Above each front caster of the robot there is a bay full of cables. I want the two separated, so that what the caster throws up stays below.

Use x outward from the robot's middle and y forward from mid-length.
- Web: outer face at x = 228.
- Side girder: inner face at x = 363. Its corner is cut off at 45° by a wall whose inner face runs from (363, 508) to (288, 583).
- Cross wall: front face at y = 331.
- End wall: inner face at y = 583.
- A stay, 10 mm thick, is already welded to the girder and stands up through this level, from x = 343 to 363 and y = 436 to 446.

The separator lies level 204 mm above the floor, and cable openings start at 212. It carries only spray and dirt. Left and right sides mirror each other; 800 a year in all.

This is a lid with no load, so I use flat 1.5 mm DC01, laser cut, welded in and powder coated with the frame. It needs no folds: it spans only 135 mm, and its edges are held by the walls round it. Flat also means that one part, turned over, fits the other side.

The outline follows the four walls and the slanted corner, with 6 mm radii at the two corners of the slant. A roof that met the walls would be 135 mm wide in an opening of 135, and the smallest welding error would keep it from going in. So every edge along a wall, the slant too, stays 0.75 mm short of it: the roof is 133.5 mm wide and 250.5 long in an opening of 135 by 252. Weld and seam sealer close that gap.

The stay is a problem too, because it is in place before the roof goes down over it. I cut a notch into the outer edge, 11.5 mm wide and 20 deep. That leaves 0.75 mm round the stay, enough to drop the roof on in spite of welding errors, and narrow enough for seam sealer to close. It isn't enough for the fillet welds between stay and girder, which are about 4 mm wide and stand in the notch's mouth: square corners there would reach 1.8 mm into them. So the two corners at that mouth are clipped by 5 mm at 45°, and so are the three square corners of the outline, where the walls are welded to each other. The clipped corners clear such welds by 1.8 mm. Sealer closes what the welds leave open there.

CAD program (CadQuery, mm):

```python
"""Front roof."""

import math
import cadquery as cq

GIRDER_T = 5
CORNER_X, CORNER_Y, CORNER_R = 380, 600, 60
STEP, WAIST_DEPTH, WAIST_CHAMFER = 22, 50, 78
PANEL_X, PANEL_Y = CORNER_X + CORNER_R - STEP, CORNER_Y + CORNER_R - STEP
WAIST_X, WAIST_Y = PANEL_X - WAIST_DEPTH, PANEL_Y - WAIST_DEPTH
SEAM_X = 228
SEAM_Y = 441
WEB_END = WAIST_Y - GIRDER_T
OUTRIGGERS = (-331, -243, 222)
STAY_T = 10
HOOD_T = 1.5
STAY_PLAY = 1.5  # a front roof's notch goes over the welded skirt stay, and seam sealer closes it
ROOF_GAP, WELD_CLIP = 0.75, 5  # a roof's play at each wall, and the clip of its corners that clears upright welds


def caster_roof(start):
    """Lies between web and girder, from a cross wall out to the end wall."""
    side, corner = WAIST_X - GIRDER_T - ROOF_GAP, WAIST_CHAMFER - (GIRDER_T + ROOF_GAP) * (2 - math.sqrt(2))
    inner, back, end = SEAM_X + ROOF_GAP, start + ROOF_GAP, WEB_END - ROOF_GAP
    outline = [(inner, back + WELD_CLIP), (inner + WELD_CLIP, back), (side - WELD_CLIP, back), (side, back + WELD_CLIP),
               (side, end - corner), (side - corner, end), (inner + WELD_CLIP, end), (inner, end - WELD_CLIP)]
    return (
        cq.Workplane("XY")
        .polyline(outline).close()
        .extrude(HOOD_T)
        .faces(">(1, 1, 0)").edges("|Z").fillet(6)
    )


def make_front_roof():
    """The notch's mouth widens at 45 degrees, clear of the stay's welds."""
    girder, half = WAIST_X - GIRDER_T, (STAY_T + STAY_PLAY) / 2 + ROOF_GAP + WELD_CLIP
    notch = (
        cq.Workplane("XY")
        .center(girder, SEAM_Y)
        .rect(40 + STAY_PLAY, STAY_T + STAY_PLAY)
        .extrude(HOOD_T)
    )
    mouth = (
        cq.Workplane("XY")
        .polyline([(girder - half, SEAM_Y), (girder, SEAM_Y - half), (girder, SEAM_Y + half)]).close()
        .extrude(HOOD_T)
    )
    return caster_roof(-OUTRIGGERS[0]).cut(notch).cut(mouth)


result = make_front_roof()
```
